Design the hinge block for the lids on a laboratory robot's deck. Three lids use four blocks, and one design should serve all of them: 1,200 a year.

Positions are from the hinge pin's axis, 4.5 mm above the deck; "behind" is away from the lid.

- Pin: 3 mm diameter, 35 long, with a straight knurl over 3 mm at one end.
- Lid: 6 mm thick, centred on the pin's height. A tongue 23.6 wide reaches 3 behind the pin. The lid's full width, greater than the block's, begins 6 in front of it.
- An open lid must lean 15 to 20° past vertical and stay there by its weight. The heaviest is 0.2 kg, on two blocks.
- One lid has a torsion spring of 0.8 mm wire, giving 54 N·mm. Its fixed leg runs back 4.7 off the middle, sloping 17° through the pin's height, and ends 8.3 behind the pin.
- Room: 30 behind the pin. A pipette passes 9 above the deck.
- Surfaces are wiped with 70% alcohol.

One block must be bearing, lid stop and spring anchor, and stay under 9 mm high. I mill it from 6061 and ream the pin bore.

The stop is the top edge of the wall behind the tongue, 4.5 behind the pin and 4 above it. The lid's face lies 3 from the pin, so it meets that edge at 108°, 18° past vertical.

The slot for the tongue is 24.4 wide. Behind the pin it widens to 28.4, which moves the cutter's round corners out beside the tongue. The tongue then lands on a straight edge over its full width.

The body is 35 long, as the pin is, and 8.5 high. It ends 3 in front of the pin, clear of the lid's wide part. Two M3 cap screws hold it, their heads sunk 3 mm so that nothing stands above the top.

A 2.5 mm hole in the rear wall takes the sloping spring leg. Three blocks do not use it, but one design then serves every lid.

The part in OpenSCAD (millimetres):

```openscad
// Hinge block.

$fn = 96;

DECK_Z = 172;
LID_Z = DECK_Z + 1.5;
LID_T = 6;
HINGE_L = 35;
HINGE_BACK = 4.5;
HINGE_RISE = 4;
HINGE_Z = LID_Z + LID_T / 2;
SPRING_HALF = 4.7;

SCREW_D = 3;
SCREW_L = 10;
CLEARANCE = 3.4;
HEAD_D = 6;
HEAD_Z = 1;  // the heads' bearing faces
SCREWS = [[9.5, -12], [9.5, 12]];

eps = 0.01;

module rect(u0, u1, v0, v1, r = 0) {
    if (r > 0)
        offset(r = r)
            translate([u0 + r, v0 + r])
                square([u1 - u0 - 2 * r, v1 - v0 - 2 * r]);
    else
        translate([u0, v0])
            square([u1 - u0, v1 - v0]);
}

module profile() {
    difference() {
        rect(-3, 14.5, -HINGE_L / 2, HINGE_L / 2, 2);
        rect(-9, 2, -12.2, 12.2);
        rect(0, HINGE_BACK, -14.2, 14.2, 2.1);
    }
}

module screw_hole() {
    translate([0, 0, HEAD_Z - SCREW_L])
        cylinder(d = CLEARANCE, h = SCREW_L + eps);
    translate([0, 0, HEAD_Z])
        cylinder(d = HEAD_D, h = 4);
}

difference() {
    translate([0, 0, DECK_Z - HINGE_Z])
        linear_extrude(HINGE_RISE - (DECK_Z - HINGE_Z))
            profile();

    // hinge pin
    rotate([90, 0, 0])
        cylinder(d = 3, h = 2 * HINGE_L, center = true);

    // takes the fixed leg of the torsion spring
    translate([0, SPRING_HALF, 0])
        rotate([0, 90, 0])
            cylinder(d = 2.5, h = 11);

    for (at = SCREWS)
        translate(at)
            screw_hole();
}
```
